Between a camera scanner's turning spindle and its hand-tilted camera plate sits this lower half of the hinge, 20,000 a year, for dry rooms and in plain sight. From the pan axis and its underside, it rests on a 34 mm spindle face with a 12 mm spigot, 1.2 mm high, and three M3 threads at radius 14 (60°, 180° and 300°); the plastic cap round it has a 3 mm peg at x = 24, a cable-clip screw at (20.9, 20.9) and a 15 × 7.6 mm cable collar, 22.3 mm out at 101° and lying along the circle. The camera plate's ears are 61.6 mm apart inside and turn on M6 screws at x = 44, z = 10; they must be clamped by friction against 3 N m, tilt from level to at least 80° and then stop, while 69 N acts 55.5 mm from the pan axis.

One bent sheet can be both foot and hinge. I take 1.2 mm DC01 steel, stamped in a progressive die and powder coated.

The ears are 61.2 mm apart outside, which leaves 0.2 mm a side for fitting; the screws pull that shut. They start 4 mm from the pan axis and run past the pivot, so for most of the lever arm the foot is a channel and not a flat strip. At the pivot they are 20 mm high. A 1.2 mm sheet cannot hold an M6 thread, so 8.7 mm holes take clinch nuts. Two screws at 4 kN hold 2 × 4000 × 0.15 × 5 mm = 6 N m.

The ears' shoulders and back edges end the tilt, so no separate stop is needed. Slots relieve the ends of the bends. The foot's free end is round.

The 3.8 N m moment is the limit of this sheet. I estimate 130 to 170 MPa in the foot, more at the reliefs, which has to be proved by a load test.

The part in OpenSCAD (millimetres):

```openscad
// Bracket.

$fn = 96;
eps = 0.01;

SCREW_HOLE = 3.3;
PEG_X = 24;  // clocks the bracket
PEG_D = 3;
SHEET = 1.2;
BEND_R = 0.8;
BEND_OUT = SHEET + BEND_R;
PIVOT_X = 44;
PIVOT_H = 10;
PLATE_W = 64;
EAR_PLAY = 0.2;
FOOT_X = -1.5;
FOOT_W = PLATE_W - 2 * (SHEET + EAR_PLAY);
LOWER_EAR_X = 4;
LOWER_EAR_H = 5;
LOWER_EAR_R = 10;
SHOULDER = 6.7;
RELIEF_W = 2.4;
RELIEF_D = 1.3;
CLINCH_HOLE = 8.7;
CORNER_R = 1;
SPIGOT_D = 12;
HEAD_SCREW_R = 14;
HEAD_SCREWS = 3;
HEAD_SCREW_HOLE = 3.4;
SLOT_W = 5.6;  // width of the cap's slot
COLLAR_T = 1;  // wall of its collar, which lines the bracket's slot
CAP_SLOT = [22.3, 101, 13];  // radius, angle, length
COIL_R = 23;
CABLE_CLIP_ANGLE = 45;
CABLE_CLIP_REACH = 6.5;

function polar(radius, angle) = radius * [cos(angle), sin(angle)];

function ring_of(radius, count, start = 0) =
    [for (i = [0 : count - 1]) polar(radius, start + 360 * i / count)];

HEAD_SCREW_PLACES = ring_of(HEAD_SCREW_R, HEAD_SCREWS, 180);
CABLE_CLIP_SCREW = polar(COIL_R + CABLE_CLIP_REACH, CABLE_CLIP_ANGLE);

function arc(centre, radius, start, sweep, steps = 24) =
    [for (i = [0 : steps]) centre + polar(radius, start + sweep * i / steps)];

function unit(v) = v / norm(v);
function xy(c) = [c[0], c[1]];

// The arc that rounds corner b between its neighbours a and c.
function corner_arc(a, b, c, r) =
    let (
        u = unit(a - b),
        v = unit(c - b),
        half = acos(u * v) / 2,
        centre = b + unit(u + v) * r / sin(half),
        from = b + u * r / tan(half) - centre
    )
    arc(centre, r, atan2(from[1], from[0]), sign(cross(b - a, c - b)) * (180 - 2 * half));

// A closed outline through corners [x, y] or [x, y, radius].
module rounded(corners) {
    n = len(corners);
    polygon([
        for (i = [0 : n - 1])
            each len(corners[i]) == 3
                ? corner_arc(xy(corners[(i + n - 1) % n]), xy(corners[i]), xy(corners[(i + 1) % n]), corners[i][2])
                : [corners[i]]
    ]);
}

module slot(length, width) {
    hull()
        for (side = [1, -1])
            translate([side * (length - width) / 2, 0])
                circle(d = width);
}

// A slot for the video lead, lying along its way round the axis.
module lead_slot(place, grow = 0) {
    rotate(place[1])
        translate([place[0], 0])
            rotate(90)
                slot(place[2] + 2 * grow, SLOT_W + 2 * grow);
}

// The bracket's ear as [x, height above the underside]; its shoulder and back edge end the tilt.
ear_top = PIVOT_H + LOWER_EAR_R;
ear_back = PIVOT_X + LOWER_EAR_R;
LOWER_EAR = [
    [LOWER_EAR_X, -eps],
    [LOWER_EAR_X, LOWER_EAR_H, CORNER_R],
    [PIVOT_X - SHOULDER, ear_top, 3],
    [ear_back, ear_top, LOWER_EAR_R],
    [ear_back, -eps]
];

// Section of the sheet through a bend, from the flat up to height.
module bend_section(width, height) {
    centre = [width / 2 - BEND_OUT, BEND_OUT];
    polygon(concat(
        [[centre[0] - eps, 0]],
        arc(centre, BEND_OUT, -90, 90),
        [[width / 2, height], [width / 2 - SHEET, height]],
        arc(centre, BEND_R, 0, -90),
        [[centre[0] - eps, SHEET]]
    ));
}

// Two ears, bent up from a sheet that lies on z = 0.
module bent_ears(outline, width, pivot_h, hole) {
    front = outline[0][0];
    back = outline[len(outline) - 1][0];
    height = max([for (c = outline) c[1]]);
    for (side = [0, 1])
        mirror([0, side, 0])
            intersection() {
                translate([front - eps, 0, 0])
                    rotate([90, 0, 90])
                        linear_extrude(back - front + 2 * eps)
                            bend_section(width, height + eps);
                translate([0, width / 2 + eps, 0])
                    rotate([90, 0, 0])
                        linear_extrude(BEND_OUT + 3 * eps)
                            difference() {
                                rounded(outline);
                                translate([PIVOT_X, pivot_h])
                                    circle(d = hole);
                            }
            }
}

BRACKET_HOLES = [
    [0, 0, SPIGOT_D + 0.2],
    [PEG_X, 0, PEG_D + 0.3],
    [CABLE_CLIP_SCREW[0], CABLE_CLIP_SCREW[1], SCREW_HOLE],
    for (p = HEAD_SCREW_PLACES) [p[0], p[1], HEAD_SCREW_HOLE]
];
BRACKET_SLOT = COLLAR_T + 0.15;

flat = FOOT_W / 2 - BEND_OUT;

module foot() {
    difference() {
        union() {
            difference() {
                translate([FOOT_X, 0])
                    circle(d = FOOT_W, $fn = 240);
                translate([LOWER_EAR_X, -FOOT_W / 2])
                    square(FOOT_W);
            }
            translate([LOWER_EAR_X - eps, -flat])
                square([ear_back - LOWER_EAR_X + eps, 2 * flat]);
        }
        for (side = [1, -1])
            translate([LOWER_EAR_X - RELIEF_W / 2, side * (flat - RELIEF_D + BEND_OUT + RELIEF_W)])
                rotate(90)
                    slot(2 * (BEND_OUT + RELIEF_W), RELIEF_W);
        for (h = BRACKET_HOLES)
            translate([h[0], h[1]])
                circle(d = h[2]);
        lead_slot(CAP_SLOT, BRACKET_SLOT);
    }
}

module bracket() {
    linear_extrude(SHEET)
        foot();
    bent_ears(LOWER_EAR, FOOT_W, PIVOT_H, CLINCH_HOLE);
}

bracket();
```
